Close the front opening of a robot's wrist housing. Fitters reach the bevel gears through it, so the closure must come off and go back without harm, and it must keep the grease in. There is no load, only splashing grease inside and coolant outside.

Datum: the housing's front face and the opening's axis. The face is a ring 92 mm across. The opening has a machined seat of 74 mm diameter, 5 mm deep, and narrows to 72 mm behind it. The seat's mouth is a square edge, with no lead-in. Four M4 threads lie on an 81 mm circle, at 45° to the housing's main axes. On one of those axes, midway between two threads, a wall stands 39.5 mm from the centre. A moving fork sweeps past in front, so stay within 10 mm of the face. One per robot, 200 a year.

With no load to carry, the cap can be light, and every feature but one is round. I turn it from 6061-T6.

A 92 mm flange, 3 mm thick, covers the face. A 73.9 mm spigot, 4.8 mm long, centres it in the seat without bottoming. The seal is an O-ring of 1.5 mm cord in a groove on the spigot, squeezed to 1.2 mm. It seals on the bore, so it does not depend on how hard four small screws pull on a thin flange. It does need a lead-in: the ring stands 74.6 mm across in its groove, and the square edge of the 74 mm seat would shave it. I ask the housing's designer to open the seat's mouth to 74.8 mm with a 20° chamfer, 1.1 mm deep. My groove starts 1.2 mm under the flange, so the ring still seals on the full bore. In a housing without that chamfer the cap can't go in without harm to the ring.

The M4 screws are countersunk and lie flush, which keeps the whole cap 3 mm proud under the passing fork. Toward the wall I mill the flange flat at 38 mm from the centre, for 1.5 mm of air. The flat misses both the spigot and the screw heads.

The cap's rim is flush with the housing's, and gives no hold to draw it off against the O-ring. So two M4 threads go through the flange, on the 81 mm circle and on the diameter parallel to the flat. Two of the cap's own screws, turned into them, bear on the housing's face and push it off. The threads lie outside the O-ring, so they open no way to the grease.

The model, in CadQuery:

```python
"""Nose cap."""

import cadquery as cq

RUNNING = 0.1  # play on the diameter of the spigot in its seat
NOSE_D = 92
NOSE_BORE = 72
SCREW_D, SCREW_CLEARANCE, SCREW_CIRCLE, GRIP = 4, 4.5, 81, 3  # countersunk, ISO 10642
NOSE_SEAT, NOSE_FLAT, NOSE_CORD = NOSE_BORE + 2, 38, 1.5  # the cap has a flat toward the wall, and an O-ring
NOSE_CAP = ((0, -4.8), (NOSE_SEAT - 1, -4.8), (NOSE_SEAT - RUNNING, -4.3), (NOSE_SEAT - RUNNING, 0), (NOSE_D, 0), (NOSE_D, GRIP),
            (0, GRIP))
NOSE_GROOVE = (NOSE_SEAT - 1.6 * NOSE_CORD, -3.2, -1.2)  # starts below the lead-in that the seat is to get, 1.1 deep

groove = (
    cq.Workplane("XY", origin=(0, 0, NOSE_GROOVE[1]))
    .circle(NOSE_SEAT / 2)
    .circle(NOSE_GROOVE[0] / 2)
    .extrude(NOSE_GROOVE[2] - NOSE_GROOVE[1])
)
beyond_flat = cq.Workplane("YZ", origin=(-NOSE_FLAT, 0, 0)).rect(2 * NOSE_D, 2 * NOSE_D).extrude(-NOSE_D)

result = (
    cq.Workplane("XZ")
    .polyline([(d / 2, z) for d, z in NOSE_CAP])
    .close()
    .revolve(360, (0, 0), (0, 1))
    .cut(groove)
    .cut(beyond_flat)
    .faces(">Z")
    .workplane(origin=(0, 0, 0))
    .polarArray(SCREW_CIRCLE / 2, 45, 360, 4)
    .cskHole(SCREW_CLEARANCE, 2.24 * SCREW_D, 90)
    # two of the cap's own screws push it off
    .faces(">Z")
    .workplane(origin=(0, 0, 0))
    .pushPoints([(0, SCREW_CIRCLE / 2), (0, -SCREW_CIRCLE / 2)])
    .hole(SCREW_D)
)
```
